Steering torque in a toy gearbox passes through small gears that must mesh in two ways. Design the 20-tooth gear, module 1, 20° pressure angle.

- At right angles it meshes with a nylon crown of 28 teeth. The gear's middle lies 16 mm from the crown's axis, and the crown's teeth cover 12.2 to 14.6 mm from that axis.
- On a parallel axis 24 mm away it meshes with a 28-tooth nylon gear.
- Along its own axis there is room from 12 to 20 mm from the crown's axis.
- It sits on a cross axle, 4.8 mm over arms of 1.8 mm, and may be fitted either way round.
- Tooth force reaches 33 N when a track jams. Speed is about 60 rpm, dry.
- 80,000 a year.

Two kinds of mesh call for a tooth that is straight in the middle and bevelled at both ends. The straight land is 4 mm wide and serves the parallel gear. From there the teeth shrink over 1.9 mm toward each face, at the angle that points to the crown's centre. Equal sides mean the builder can't fit it wrongly.

Acetal is strong in small teeth and runs dry on the nylon partners. The bevel meets the crown only from 12.2 to 14 mm from its axis, and its teeth slope at 35.5°, so 1.8 / cos 35.5° = 2.2 mm of tooth carries the load, at a mean module of 0.94. In a jam the root stress is about 33 / (2.2 x 0.94 x 0.32) = 50 MPa. Acetal yields at about 65 MPa, which leaves little margin.

Sharp tooth roots would carry the peak stress past yield, so the roots have a radius of 0.5 mm, which still clears the partners' tips. The slope shortens the bevelled tooth's lever by cos 35.5° = 0.81, and the notch factor at this radius is about 1.5, so the peak is about 50 x 0.81 x 1.5 = 61 MPa. A radius of 0.3 mm would leave the roots 5% thinner and the peak at about 70 MPa. Even 61 MPa is barely under yield: before the mould is cut, the gear must pass a jam test.

At 7.8 mm thick the gear fills its cell less 0.1 mm a side. Pockets 2.9 mm deep leave a 2 mm web, four ribs and a hub 7.2 mm across, so the section cools evenly.

It is injection moulded, parted in the middle of the teeth. Four point gates on the hub keep scars off the teeth, and dimples 0.15 mm deep sink them below the face.

The part in FreeCAD (millimetres):

```python
"""Double bevel 20, along Z about its own middle, which lies 16 from the crown's axis."""

import math
import FreeCAD as App
import Part
from FreeCAD import Vector

U = 8
GAP = 0.1  # each block stands this far inside its cell
THICK = U - 2 * GAP  # along a hole
POCKET_DEEP = 2.9
GRIP = 0.03  # interference of cross holes and stud seats: the system's own, which a hand can push together; it wants moulds held to 0.01
AXLE, ARM = 4.8, 1.8
MOUTH = 0.3
BUSH = 7.2
PRESSURE = 20
BACKLASH = 0.2
LARGE_TEETH = 20
CROWN_TEETH = 28
SPUR_LAND = 4  # the straight middle of a double-bevel tooth
ROOT_R = 0.5  # at the foot of the teeth, where a sharp corner would yield in a jam
DIMPLE, DIMPLE_DEEP = 1.2, 0.15  # they sink the scars of a wheel's gates
HUB_GATES = (2.8, 4, 45)

ORIGIN = Vector(0, 0, 0)
Z = Vector(0, 0, 1)


def polar(r, angle, z=0):
    return Vector(r * math.cos(math.radians(angle)), r * math.sin(math.radians(angle)), z)


def line(a, b):
    return Part.LineSegment(a, b).toShape()


def arc(a, b, c):
    return Part.Arc(a, b, c).toShape()


def cross(less, z):
    r, h = (AXLE - less) / 2, (ARM - less) / 2
    x = math.sqrt(r**2 - h**2)
    edges = []
    for k in range(4):
        turn = App.Rotation(Z, 90 * k)
        points = [(x, -h), (r, 0), (x, h), (h, h), (h, x)]
        a, b, c, d, e = [turn.multVec(Vector(px, py, z)) for px, py in points]
        edges += [arc(a, b, c), line(c, d), line(d, e)]
    return Part.Wire(edges)


def cross_hole(long=THICK):
    """Standard cross hole for a 4.8 axle, along Z about the origin, with flared mouths."""
    straight = long / 2 - MOUTH
    mouth = Part.makeLoft([cross(GRIP, straight), cross(GRIP - 2 * MOUTH, long / 2)], True, True)
    hole = Part.Face(cross(GRIP, -straight)).extrude(Vector(0, 0, 2 * straight))
    return hole.multiFuse([mouth, mouth.mirror(ORIGIN, Z)])


def gate_places(radius, count, angle, z):
    return [polar(radius, angle + k * 360 / count, z) for k in range(count)]


def dimples(gates, z):
    return [Part.makeCylinder(DIMPLE / 2, 2 * DIMPLE_DEEP, p) for p in gate_places(*gates, z - DIMPLE_DEEP)]


def rounded(before, corner, after):
    """Start, middle and end of the root fillet at a corner."""
    u = (before - corner).normalize()
    v = (after - corner).normalize()
    half = u.getAngle(v) / 2
    inward = (u + v).normalize()
    reach = ROOT_R / math.tan(half)
    return corner + u * reach, corner + inward * (ROOT_R / math.sin(half) - ROOT_R), corner + v * reach


def gear_outline(teeth, pressure=PRESSURE, tip=1, root=1.25, thin=BACKLASH / 2):
    """Involute teeth of module 1, one of them on +X."""
    angle = math.radians(pressure)
    pitch = teeth / 2
    base = pitch * math.cos(angle)

    def flank(r):
        roll = math.acos(min(base / r, 1))
        half = (math.pi / 2 - thin) / (2 * pitch) + math.tan(angle) - angle - math.tan(roll) + roll
        return r, math.degrees(half)

    low, high = pitch - root, pitch + tip
    curve = [flank(r) for r in (base, (2 * base + high) / 3, high)]
    foot, step = flank(low), 360 / teeth
    edges = []
    for a in (k * step for k in range(teeth)):
        rise = [polar(r, a - half) for r, half in curve]
        fall = [polar(r, a + half) for r, half in reversed(curve)]
        foot_1 = polar(low, a + foot[1])
        foot_2 = polar(low, a + step - foot[1])
        following = polar(base, a + step - curve[0][1])
        fillet_1 = rounded(fall[2], foot_1, foot_2)
        fillet_2 = rounded(foot_1, foot_2, following)
        edges += [
            arc(*rise),
            line(rise[2], fall[0]),
            arc(*fall),
            line(fall[2], fillet_1[0]),
            arc(*fillet_1),
            line(fillet_1[2], fillet_2[0]),
            arc(*fillet_2),
            line(fillet_2[2], following),
        ]
    return Part.Wire(edges)


def coned(outline, pitch_z, apex_z, z0, z1):
    """Teeth from z0 to z1 that have their true size at pitch_z and run toward the apex."""
    sections = []
    for z in (z0, z1):
        section = outline.copy()
        section.scale((apex_z - z) / (apex_z - pitch_z), ORIGIN)
        section.translate(Vector(0, 0, z))
        sections.append(section)
    return Part.makeLoft(sections, True, True)


teeth = LARGE_TEETH

outline = gear_outline(teeth)
spur = Part.Face(outline.translated(Vector(0, 0, -SPUR_LAND / 2))).extrude(Vector(0, 0, SPUR_LAND))
bevel = coned(outline, SPUR_LAND / 2, SPUR_LAND / 2 + CROWN_TEETH / 2 * teeth / LARGE_TEETH, SPUR_LAND / 2, THICK / 2)
gear = spur.multiFuse([bevel, bevel.mirror(ORIGIN, Z)]).removeSplitter()

# pockets between the hub, the rim and four spokes
floor = THICK / 2 - POCKET_DEEP
pockets = Part.makeCylinder(teeth / 2 - 3.7, POCKET_DEEP, Vector(0, 0, floor))
pockets = pockets.cut([
    Part.makeCylinder(BUSH / 2, POCKET_DEEP, Vector(0, 0, floor)),
    Part.makeBox(teeth, 1.4, POCKET_DEEP, Vector(-teeth / 2, -0.7, floor)),
    Part.makeBox(1.4, teeth, POCKET_DEEP, Vector(-0.7, -teeth / 2, floor)),
])
gear = gear.cut([side.rotated(ORIGIN, Z, 45) for side in (pockets, pockets.mirror(ORIGIN, Z))])

gear = gear.cut([cross_hole(), *dimples(HUB_GATES, THICK / 2)])

result = gear
Part.show(result)
```
